- Job: keep rain and mud out of a robot's hull, at the joint between the hull's side and a flanged tube that carries the drive shaft.
- Tube: flat flange 104 mm across, with a 70 mm spigot that passes through the joint into the hull.
- Hull side: flat coated steel with a 70.2 mm bore.
- Four M8 screws on an 85 mm circle, at 45° to the horizontal, pass through the joint into a gearbox. Each clamps with about 10 kN.
- The tube carries the suspension's side load, so the joint must not go slack or let the tube tilt.
- Settled thickness: 1.5 mm at most, to leave enough thread in the gearbox.
- Splashed water outside, traces of gear oil inside, −15 to +35 °C.
- 100 a year.

This seal sits inside a structural joint, so holding the clamp matters more than softness. Foam or plain soft rubber would creep out from under the flange. I use NBR-bound fibre sheet, which resists oil and bears the load: 40 kN over about 4,400 mm² is 9 MPa.

The sheet is 1 mm thick and settles to about 0.9 mm, so the tube stays square and the screws lose little grip. The outline follows the whole 104 mm flange to spread the pressure. The 70.4 mm bore clears the spigot by 0.2 mm all round. The four holes are 8.2 mm, close to the M8 screws, so the screws centre the gasket during fitting. That leaves 3.2 mm of material between each hole and the bore.

At 100 a year it is laser-cut from sheet, which needs no die.

The part in OpenSCAD (millimetres):

```openscad
// Tube gasket.

$fn = 192;

PANEL_PLAY = 0.4;
EYE_HOLE = 8.2;
TUBE_FLANGE_D = 104;
TUBE_GASKET = 1;
TUBE_SCREWS_D = 85;
GEARBOX_PILOT = 70;

linear_extrude(TUBE_GASKET)
    difference() {
        circle(d = TUBE_FLANGE_D);
        circle(d = GEARBOX_PILOT + PANEL_PLAY);
        for (angle = [45 : 90 : 315])
            rotate(angle)
                translate([TUBE_SCREWS_D / 2, 0])
                    circle(d = EYE_HOLE);
    }
```
